Between the robot and the gripper's deck goes one plate that centres the tool and stays on it for good.

Robot side: ISO 9409-1-125-6-M10, with an 80 mm recess, a 10 mm dowel hole 62.5 mm from the axis at 0°, and six M10 threads on a 125 mm circle, starting at 30°. The robot's screws come up from under the deck, so that the finished tool goes on in one piece.

Tool side: a 7.94 mm deck with an 80 mm bore, and a 10 mm dowel hole in line with the robot's. Four M10 screws come up through it on a 140 mm circle, at ±15° and 180 ± 15°.

Tool and bags pull down with 2 kN at 2 g, and tip the plate with about 250 N m at 1 g sideways. Allow for corrosive dust. Twelve a year.

Both sides must centre on one axis, which makes this a lathe job. I turn it from 6061-T6, 160 mm across and 20 mm thick, then drill, tap and ream from the tool's side and anodise it.

Each face has a 6 mm spigot. The robot's is 79.97 mm for a close fit. The deck's is 79.92 mm, a little easier, and at 6 mm it stays inside the 7.94 mm plate.

The six robot holes are plain 11 mm, since those screws only pass through. The four tool holes are threaded M10 through the full 20 mm, so the plate stays on the deck when the tool comes off the robot. One 35 mm dowel, pressed into a 9.98 mm hole, stands out 7.5 mm at both faces and sets the angle for robot and deck alike.

A 68 mm bore and four 25 mm windows between the screws take out weight.

The model, in build123d:

```python
"""Interface plate. Spigot, six holes and dowel on top are those of ISO 9409-1-125-6-M10. The robot's screws pass through top plate and all, so the tool goes on in one piece."""

import math
from build123d import *

FIT = 0.03
DOWEL_FIT = 0.02
FLANGE_D, FLANGE_T, FLANGE_BORE = 160, 20, 68
ROBOT_PCD, ROBOT_SPIGOT, TOOL_SPIGOT, SPIGOT_H = 125, 80, 80, 6
SPIGOT_FIT = 0.08  # the tool's spigot is e8 in the top plate
TOOL_PCD, TOOL_ANGLE = 140, 15  # four screws keep the interface plate on the tool for good
FLANGE_DOWEL_D = 10
FLANGE_WINDOW_D = 25
FLANGE_WINDOW_PCD = 120
CLEAR = {4: 4.5, 5: 5.5, 6: 6.6, 8: 9, 10: 11}
LEAD_IN = 0.5
UP, DOWN = (Align.CENTER, Align.CENTER, Align.MIN), (Align.CENTER, Align.CENTER, Align.MAX)


def polar(r, angle):
    return r * math.cos(math.radians(angle)), r * math.sin(math.radians(angle))


TOOL_HOLES = [polar(TOOL_PCD / 2, side + k * TOOL_ANGLE) for side in (0, 180) for k in (-1, 1)]
ROBOT_HOLES = [polar(ROBOT_PCD / 2, 30 + 60 * k) for k in range(6)]
FLANGE_WINDOWS = [polar(FLANGE_WINDOW_PCD / 2, 60 * k) for k in (1, 2, 4, 5)]
FLANGE_DOWEL = (ROBOT_PCD / 2, 0)


def hole(d, depth, lead=0.0):
    Cylinder(d / 2, depth, align=DOWN, mode=Mode.SUBTRACT)
    if lead:
        Cone(d / 2, d / 2 + lead, lead, align=DOWN, mode=Mode.SUBTRACT)


def facing(origin, way):
    return Location(Plane(origin=origin, z_dir=way))


with BuildPart() as plate:
    Cylinder(FLANGE_D / 2, FLANGE_T, align=UP)
    Cylinder((TOOL_SPIGOT - SPIGOT_FIT) / 2, SPIGOT_H, align=DOWN)
    with Locations((0, 0, FLANGE_T)):
        Cylinder((ROBOT_SPIGOT - FIT) / 2, SPIGOT_H, align=UP)
    rims = plate.edges().filter_by(GeomType.CIRCLE)
    chamfer(rims.group_by(Axis.Z)[0] + rims.group_by(Axis.Z)[-1] + rims.group_by(SortBy.RADIUS)[-1], 2 * LEAD_IN)
    with Locations((0, 0, FLANGE_T + SPIGOT_H)):
        hole(FLANGE_BORE, FLANGE_T + 2 * SPIGOT_H)
    with Locations(*[facing((x, y, 0), (0, 0, -1)) for x, y in ROBOT_HOLES]):
        hole(CLEAR[10], FLANGE_T)
    with Locations(*[facing((x, y, 0), (0, 0, -1)) for x, y in FLANGE_WINDOWS]):
        hole(FLANGE_WINDOW_D, FLANGE_T)
    with Locations(*[facing((x, y, 0), (0, 0, -1)) for x, y in TOOL_HOLES]):
        hole(10, FLANGE_T)
    with Locations(facing((*FLANGE_DOWEL, 0), (0, 0, -1))):
        hole(FLANGE_DOWEL_D - DOWEL_FIT, FLANGE_T, LEAD_IN)

result = plate.part
```
